A robot arm needs a low stand between its foot and the customer's table.

- The arm's foot is a flat ring, 190 mm outside and 136 mm inside. It must sit 50 to 70 mm above the table.
- Four M8 bolts hold the foot, on a 170 mm circle at 45°, 135°, 225° and 315°. They reach 17 mm below it.
- Two 8 mm dowels, 16 mm long, locate the foot on the same circle at 0° and 180°. They must stand 6 mm proud.
- Four M8 bolts come up through the table on the same circle and at the same angles.
- The arm tips the stand with up to about 410 N m, in any direction, when its shoulder brake catches it in motion.
- Outside diameter at most 230 mm; mass at most 3.5 kg.
- Workshop air with some coolant mist. 3,000 a year.

The stand only has to space two faces apart and give both sets of bolts a thread, so a plain ring does it. It is turned from thick 6061-T6 tube, 206 mm outside, 140 inside and 60 high. That weighs 2.9 kg; a solid disc would weigh 5.4 and miss the limit.

Upper and lower bolts share their axes. Each thread is 20 mm deep with a 22.5 mm drilling, so 15 mm of metal stays between the two. The M8 holes keep 11 mm to the bore and 14 mm to the outside.

The bolts are loaded most when the arm tips straight away from one of them. Over the foot's edge, that bolt acts at 85 + 95 = 180 mm. Even if it held alone, it would carry 410 / 0.18 = 2.3 kN, which is little for M8.

The dowel holes are 10.5 mm deep, so a 16 mm dowel seated at 10 stands 6 proud. All rims have a 1 mm chamfer.

CAD program (build123d, mm):

```python
"""Riser."""

import math
from build123d import *

EDGE = 0.5
PITCH = {2: 0.4, 2.5: 0.45, 3: 0.5, 4: 0.7, 5: 0.8, 6: 1, 8: 1.25, 16: 1.5}
RISER_D, RISER_BORE, RISER = 206, 140, 60
FOOT_CIRCLE = 170
FOOT_ANGLES, FOOT_THREAD, DOWEL, DOWEL_DEPTH = (45, 135, 225, 315), 20, 8, 10
DOWN = (Align.CENTER, Align.CENTER, Align.MAX)


def polar(r, angle, z=0):
    return (r * math.cos(math.radians(angle)), r * math.sin(math.radians(angle)), z)


def around(count, start=0):
    return [start + k * 360 / count for k in range(count)]


def lands(z, *steps, bore=False, edge=EDGE):
    """An outline of (diameter, z) from z upward through steps of (diameter, up to z), with a lead-in on each corner that stands out."""
    way, points = (-1 if bore else 1), []
    for k, (d, end) in enumerate(steps):
        first, last = (min(edge, 0.3 * way * (d - steps[n][0])) if 0 <= n < len(steps) else edge for n in (k - 1, k + 1))
        points += [(d - 2 * way * first, z), (d, z + first)] if first > 0 else [(d, z)]
        points += [(d, end - last), (d - 2 * way * last, end)] if last > 0 else [(d, end)]
        z = end
    return points


def half_section(outside, inside=None):
    """The sketch that revolves into a round piece."""
    inside = inside or [(0, outside[0][1]), (0, outside[-1][1])]
    with BuildSketch(Plane.XZ) as sketch:
        Polygon(*[(-d / 2, z) for d, z in inside + outside[::-1]], align=None)
    return sketch.sketch


def tapped(m, depth):
    """A thread at each current location, with the tap drill two pitches deeper."""
    Cylinder(m / 2, depth, align=DOWN, mode=Mode.SUBTRACT)
    Cylinder((m - PITCH[m]) / 2, depth + 2 * PITCH[m], align=DOWN, mode=Mode.SUBTRACT)


def riser_outline():
    return lands(0, (RISER_D, RISER), edge=1), lands(0, (RISER_BORE, RISER), bore=True, edge=1)


with BuildPart() as riser:
    revolve(half_section(*riser_outline()), Axis.Z)
    with Locations(*[polar(FOOT_CIRCLE / 2, a, RISER) for a in FOOT_ANGLES], *[Location(polar(FOOT_CIRCLE / 2, a), (180, 0, 0)) for a in FOOT_ANGLES]):
        tapped(8, FOOT_THREAD)  # the lower four take the table's bolts
    with Locations(*[polar(FOOT_CIRCLE / 2, a, RISER) for a in around(2)]):
        Hole(DOWEL / 2, DOWEL_DEPTH + 0.5)

result = riser.part
```
